In a robot's neck and both wrists, two small screw motors stand side by side on a common wall. The wall sits on the end of a spine, 34 x 12 mm, at z = 0, which has M3 threads at x = ±13.5. The motors stand above, at y = ±21: 20 mm square, with a 15 mm pilot 1.5 mm high and four M2 threads, 3.5 mm deep, on a 16 mm square. Their ball screws run down past the spine with up to 226 N each, into nuts on guides that are fixed to the spine; the nuts are 14 mm across and are already on the screws when the motors go in. Sheet covers close on the sides at x = ±20 and reach to y = ±32, held by M2.5 screws at y = ±11, z = 3. Indoor use, thirty a year.

Alignment matters more than strength, since a screw that isn't parallel to its guide will bind. A pilot 1.5 mm high only centres its motor; the screw's direction comes from the plate's two faces, between the motor and the spine's end. The plate, of 6061-T6, is therefore milled with its faces parallel within 0.02 mm: over its 40 mm width that leans a 59 mm screw by 0.03 mm. Both pilot bores are reamed in one set-up, which keeps the screws 42 mm apart, like the nuts on their guides.

The bores are 15 mm and go right through. That centres the motor and lets the 14 mm nut pass, so a motor goes in complete with its screw and nut.

The spine's M3 screws have 3.4 mm holes. The wall can shift 0.2 mm each way, and is tightened last, with the nuts run up close to it, so the guides decide where it sits.

The plate is 40 x 64 mm, the inside size of the covers. At 6 mm thick it has room for M2.5 threads in the middle of its edge, and an M2 x 8 screw still reaches 2 mm into the motor. Four of those share 226 N, 57 N each.

The model, in CadQuery:

```python
"""Motor wall."""

import cadquery as cq

NEMA8 = dict(bolts=16, m=2, pilot=15)
SMALL_TILT = dict(drive=NEMA8, twin=21, wall=(90, 96), fix=13.5, fix_m=3)
RING_FLAT = 20
COVER_Y = 32
COVER_SCREW_Y = 11
COVER_SCREW_Z = (93, 146)
BOTH = (1, -1)
PITCH = {2: 0.4, 2.5: 0.45, 3: 0.5, 4: 0.7, 5: 0.8, 6: 1, 8: 1.25}
CLEAR = {2: 2.4, 2.5: 2.9, 3: 3.4, 4: 4.5, 5: 5.5, 6: 6.6, 8: 9}
DRILL_POINT = 0.3  # height of a 118 degree point for each millimetre of diameter


def square(pitch, other=None):
    """The four corners of a bolt pattern."""
    return [(i * pitch / 2, j * (other or pitch) / 2) for i in BOTH for j in BOTH]


def tap(at, way, m, depth):
    """A blind tapped hole along x: the thread, two pitches of tap drill, and the drill's point."""
    core, bottom = m - PITCH[m], depth + 2 * PITCH[m]
    profile = [(0, 0), (m / 2, 0), (m / 2, depth), (core / 2, depth), (core / 2, bottom), (0, bottom + DRILL_POINT * core)]
    return (
        cq.Workplane("XY", origin=at)
        .polyline([(way * h, r) for r, h in profile])
        .close()
        .revolve(360, (0, 0, 0), (1, 0, 0))
    )


def motor_seats(wall, t):
    """Bores and bolt holes of both tilt motors, and of the spine, in a wall from z = 0."""
    m = t["drive"]
    motors = [(0, s * t["twin"]) for s in BOTH]
    return (
        wall.faces(">Z").workplane(origin=(0, 0, 0))
        .pushPoints(motors)
        .hole(m["pilot"])
        .faces(">Z").edges(cq.selectors.RadiusNthSelector(-1))
        .chamfer(0.3)
        .faces(">Z").workplane(origin=(0, 0, 0))
        .pushPoints([(s * t["fix"], 0) for s in BOTH])
        .hole(CLEAR[t["fix_m"]])
        .faces(">Z").workplane(origin=(0, 0, 0))
        .pushPoints([(x, y + cy) for _, cy in motors for x, y in square(m["bolts"])])
        .hole(CLEAR[m["m"]])
    )


t = SMALL_TILT
wall = (
    cq.Workplane("XY")
    .box(2 * RING_FLAT, 2 * COVER_Y, t["wall"][1] - t["wall"][0], centered=(True, True, False))
    .edges("|Z")
    .fillet(2.5)
)
wall = motor_seats(wall, t)
for x, y in square(2 * RING_FLAT, 2 * COVER_SCREW_Y):
    wall = wall.cut(tap((x, y, COVER_SCREW_Z[0] - t["wall"][0]), -1 if x > 0 else 1, 2.5, 5))

result = wall
```
